- Carries a glass code disc on the end of a motor shaft, and holds the bearing's inner ring in place.
- Datum: the hub's face toward the bearing, z = 0, with a 12/18 mm shim under it.
- Shaft: 11.995 across, ending at z = 10, with an M3 thread. Its keyway, 2.55 wide with its floor at radius 4.8, takes a 2.5 × 6 pin at z = 8.
- Up to z = 4.5 the hub turns inside a 19 mm hole.
- Round that hole lies a fixed plate with a 22 mm bore, up to z = 5. On it a lamp's nest stands 11.8 mm from the axis, up to z = 11.
- Disc: 40 across, bore 12, 1 thick, underside at z = 13.5. It is centred under a camera and then bonded.
- A circuit board with a 10 mm hole lies from z = 17.1 to 18.7; wires cross above it.
- 200 N axial pull, 4,500 rpm, 90 °C.
- 20,000 a year.

The disc's seat must run true to the bore, so the hub is turned from 6061-T6 bar and the seat is cut with the hub held in a collet.

An 18 mm skirt passes the 19 mm hole and presses on the shim. The bore is 11 mm deep, 1 mm more than the shaft reaches, so the central M3 screw clamps the hub on the bearing and not on the shaft's end. At 0.8 N m the screw pulls about 0.8/(0.2 × 0.003) = 1,300 N, well above the 200 N pull.

The glass rests on a narrow land, 14 mm across. Outside it the face drops by 0.1 mm for a layer of elastic adhesive, as aluminium grows more than glass. The nose is 11.9 mm in a 12 mm bore, which leaves room for centring.

An 8.5 mm neck serves for handling. It ends at z = 18.5, within the board, with the screw head sunk.

The part in build123d (millimetres):

```python
"""Encoder hub. Its skirt clamps the rear bearing's inner ring; it is handled by the neck above the disc, which ends within the board, clear of the wires."""

from build123d import *

LEAD_IN = 0.4
CLEAR = {2.5: 2.9, 3: 3.4, 4: 4.5, 6: 6.6}  # ISO 273 medium
HUB_SHIM = (18, 12, 0.5)
REAR_L = 29.5
REAR_BEARING = (15, 21.4, 35, 11)
REAR_SEAT = 17
REAR_SHOULDER = REAR_SEAT + REAR_BEARING[3]
DECK_H = 1.5
DECK = REAR_L + DECK_H
PIN = (2.5, 6)
PIN_NIP = 0.01  # the pin's seat is reamed under size, as only the press holds the pin
DISC_BORE = 12
DISC_SEAT = 11
DISC_PLAY = 0.1
DISC_LAND_D, BOND_LINE = 14, 0.1  # the glass rests on a land; round it a layer of elastic adhesive lets the hub grow when warm
STUB_D = 12
HUB_START = REAR_SHOULDER + HUB_SHIM[2] - DECK
HUB_D, SKIRT_D, SKIRT_L, HUB_BORE_L, HUB_PIN_Z, HUB_NOSE_L, HUB_GRIP_D, HUB_L, HUB_HEAD = 22, 18, 5.5, 11, 8, 2, 8.5, 18.5, (6, 3)
HUB_SEAT = DISC_SEAT - HUB_START


def half_section(*points):
    """A closed outline of (radius, z) points, to revolve about z."""
    with BuildSketch(Plane.XZ, mode=Mode.PRIVATE) as section:
        with BuildLine():
            Polyline(*points, close=True)
        make_face()
    return section.sketch


def discs(z, diameter, spots=((0, 0),)):
    with BuildSketch(Plane.XY.offset(z), mode=Mode.PRIVATE) as sketch:
        with Locations(*spots):
            Circle(diameter / 2)
    return sketch.sketch


HUB_NOSE_R = (DISC_BORE - DISC_PLAY) / 2
HUB_BACK_CONTOUR = [(SKIRT_D / 2 - LEAD_IN, 0), (SKIRT_D / 2, LEAD_IN), (SKIRT_D / 2, SKIRT_L), (HUB_D / 2, SKIRT_L)]
HUB_NOSE_CONTOUR = [(HUB_GRIP_D / 2 - LEAD_IN, HUB_L), (HUB_GRIP_D / 2, HUB_L - LEAD_IN), (HUB_GRIP_D / 2, HUB_SEAT + HUB_NOSE_L), (HUB_NOSE_R - LEAD_IN, HUB_SEAT + HUB_NOSE_L),
                    (HUB_NOSE_R, HUB_SEAT + HUB_NOSE_L - LEAD_IN), (HUB_NOSE_R, HUB_SEAT), (DISC_LAND_D / 2, HUB_SEAT),
                    (DISC_LAND_D / 2 + LEAD_IN, HUB_SEAT - BOND_LINE), (HUB_D / 2, HUB_SEAT - BOND_LINE)]
HUB_BORE_CONTOUR = [(STUB_D / 2 + LEAD_IN, 0), (STUB_D / 2, LEAD_IN), (STUB_D / 2, HUB_BORE_L), (CLEAR[3] / 2, HUB_BORE_L)]

with BuildPart() as hub:
    revolve(half_section(*HUB_BACK_CONTOUR, *HUB_NOSE_CONTOUR[::-1], (CLEAR[3] / 2, HUB_L), *HUB_BORE_CONTOUR[::-1]), Axis.Z)
    extrude(discs(HUB_L, HUB_HEAD[0]), -HUB_HEAD[1], mode=Mode.SUBTRACT)
    with Locations(Plane.YZ.offset(HUB_D / 2) * Pos(0, HUB_PIN_Z)):
        Hole((PIN[0] - PIN_NIP) / 2, HUB_D / 2)

result = hub.part
```
